- Closes the encoder room at the back of a servo motor; a dealer removes it to change the encoder.
- Datum: shaft axis and the plane of eight metal lands, 6.4 mm across, on which the cover rests.
- Each land has an M4 thread: (±62, ±28.5) and (±28.5, ±62) mm.
- The casting's rim lies 1.15 mm ahead of that plane, with a soft gasket between. The rim reaches 69 mm to each side and below, and 71.5 mm above; the opening is 131 mm across.
- The encoder's back is 2.35 mm ahead of the plane.
- The cover must be earthed through the lands. IP50, dusty air, up to about 115 °C.
- 3,000 a year.

No load but the gasket's push reaches this part, so 1.5 mm sheet is enough. 5052-H32 takes a shallow draw without cracking. A press tool blanks, dishes, trims and pierces it, which is quicker than milling a plate.

The outline follows the rim: an octagon with a pad on each side, 138 mm wide, stopping at 71.2 mm above the axis so that it does not stand past the rim. Eight 4.5 mm holes sit over the lands, at most 57 mm apart, so the sheet presses evenly on the gasket.

The middle is dished outward by 2.25 mm, flat to about 36 mm radius and sloping over the next 7 mm. This stiffens the panel and adds clearance behind the encoder. Paint goes on the outside only; the bare inner face touches the lands and earths the cover.

CAD program (FreeCAD, mm):

```python
"""Rear cover."""

import math
import FreeCAD as App
import Part
from FreeCAD import Vector

BODY_LENGTH = 224.5  # mounting face to the heads of the cover screws
GASKET_GAP = 1.15
CLEARANCE = {3: 3.4, 4: 4.5, 5: 5.5}
FLANGE_THICK = 14
HOUSING_HALF, HOUSING_LENGTH = 71.5, 170
HOUSING_END = FLANGE_THICK + HOUSING_LENGTH
BELL_LENGTH = 35.6
BELL_SIDE, BELL_SIDE_PAD, BELL_DIAGONAL = (HOUSING_HALF - 0.1, 69), (37, 35), (99, 97)
BELL_TOP_PAD, BELL_BOTTOM = (35.6, 34.8), (HOUSING_HALF - 0.1, 69)
BELL_CORNER = 5
COVER_SCREW = (62, 28.5)  # eight M4 screws, in the corners of the pads
LAND_TOP = BELL_LENGTH + GASKET_GAP
COVER_THICK, COVER_TOP_CORNER = 1.5, 2.5
COVER_AT = HOUSING_END + LAND_TOP
DISH_RADIUS, DISH_SLOPE, DISH_HEIGHT, DISH_BLEND = 36, 7, BODY_LENGTH - COVER_AT - COVER_THICK, 6


def tan(angle):
    return math.tan(math.radians(angle))


def eightfold(x, y):
    return [(sx * a, sy * b) for a, b in ((x, y), (y, x)) for sx in (1, -1) for sy in (1, -1)]


def outline(corners):
    """A closed outline through corners (x, y) or (x, y, radius)."""
    points = [Vector(corner[0], corner[1], 0) for corner in corners]
    arcs = []  # start, middle and end of each corner
    for i, (x, y, *radius) in enumerate(corners):
        point = points[i]
        if not radius:
            arcs.append((point, point, point))
            continue
        back = (points[i - 1] - point).normalize()
        ahead = (points[(i + 1) % len(points)] - point).normalize()
        half = back.getAngle(ahead) / 2
        length = radius[0] / math.tan(half)
        middle = (back + ahead).normalize() * (radius[0] / math.sin(half) - radius[0])
        arcs.append((point + back * length, point + middle, point + ahead * length))

    edges = []
    for i, (start, middle, end) in enumerate(arcs):
        edges.append(Part.LineSegment(arcs[i - 1][2], start).toShape())
        if len(corners[i]) > 2:
            edges.append(Part.Arc(start, middle, end).toShape())
    return Part.Face(Part.Wire(edges))


def half_section(corners):
    """The section of a round body through corners (radius, z)."""
    return outline(corners).rotated(Vector(0, 0, 0), Vector(1, 0, 0), 90)


COVER_SCREWS = eightfold(*COVER_SCREW)


def bell_corners(end, top, top_corner):
    """The bell's outline at its joint face (end 0) or rear face (end 1): an octagon with a pad on each side."""
    side, pad, diagonal, top_pad, bottom = (size[end] for size in (BELL_SIDE, BELL_SIDE_PAD, BELL_DIAGONAL, BELL_TOP_PAD, BELL_BOTTOM))
    right = [(top_pad, -bottom, BELL_CORNER), (top_pad, top_pad - diagonal, 1), (diagonal - pad, -pad, 1), (side, -pad, BELL_CORNER),
             (side, pad, BELL_CORNER), (diagonal - pad, pad, 1), (top_pad, diagonal - top_pad, 1), (top_pad, top, top_corner)]
    return right + [(-x, y, r) for x, y, r in right[::-1]]


COVER_CORNERS = bell_corners(1, HOUSING_HALF - 0.3, COVER_TOP_CORNER)


def dish_section(lift):
    """The cover's dished middle up to one of its faces: the inner at lift 0, the outer at lift COVER_THICK."""
    shift = lift * tan(math.degrees(math.atan2(DISH_HEIGHT, DISH_SLOPE)) / 2)
    return half_section([(0, -20), (120, -20), (120, lift), (DISH_RADIUS + DISH_SLOPE + shift, lift, DISH_BLEND + COVER_THICK - lift),
                         (DISH_RADIUS + shift, DISH_HEIGHT + lift, DISH_BLEND + lift), (0, DISH_HEIGHT + lift)])


cover = outline(COVER_CORNERS).extrude(Vector(0, 0, DISH_HEIGHT + COVER_THICK + 1))
cover = cover.common(dish_section(COVER_THICK).revolve(Vector(0, 0, 0), Vector(0, 0, 1), 360))
cover = cover.cut(dish_section(0).revolve(Vector(0, 0, 0), Vector(0, 0, 1), 360))
holes = [Part.makeCylinder(CLEARANCE[4] / 2, COVER_THICK + 2, Vector(x, y, -1)) for x, y in COVER_SCREWS]
cover = cover.cut(holes)

result = cover
Part.show(result)
```
